Keep a pouch battery from rattling in a toy-sized quadcopter. The battery lies flat on the floor of its box. Its upper face is flat over 18 x 19 mm, and a circuit board lies 1.4 mm above that face. Pouches swell with age, most of all in the middle, and this one must be free to do so without pushing on the board. In a hard landing the battery, which weighs 6.8 g, pushes with about 5 N. The box comes off from below when the battery is changed, so whatever holds the battery should come out with it. Quantity: 100,000 a year.

Pressing on the rim alone holds the battery and leaves its middle free, so the pad is a frame. It is 18 x 18 mm outside, to stay on the flat of the pouch, with a rim 3 mm wide round a 12 x 12 mm window. Inside the window the pouch has the whole 1.4 mm to swell into.

Soft open-cell foam, 2 mm thick, is squeezed by 0.6 mm in the gap. That takes up the tolerance on the battery's thickness and keeps a light pressure on it. In a hard landing the rim's 180 mm² spread 5 N to about 28 kPa, which is gentle on the pouch.

It is die cut and stuck to the battery, so the two go in and come out together.

The model, in FreeCAD:

```python
"""Cell pad."""

import FreeCAD as App
import Part
from FreeCAD import Vector

CELL_PAD = (18, 18, 2)
PAD_RIM = 3
FOAM_R = 0.5
size = CELL_PAD
rim = PAD_RIM


def rounded_box(length, width, height, radius):
    """Box centred on the Z axis, standing on XY, with rounded upright edges."""
    box = Part.makeBox(length, width, height, Vector(-length / 2, -width / 2, 0))
    upright = [e for e in box.Edges if e.BoundBox.ZLength > height / 2]
    return box.makeFillet(radius, upright)


pad = rounded_box(*size, FOAM_R)
if rim:
    pad = pad.cut(rounded_box(size[0] - 2 * rim, size[1] - 2 * rim, size[2], FOAM_R))

result = pad
Part.show(result)
```
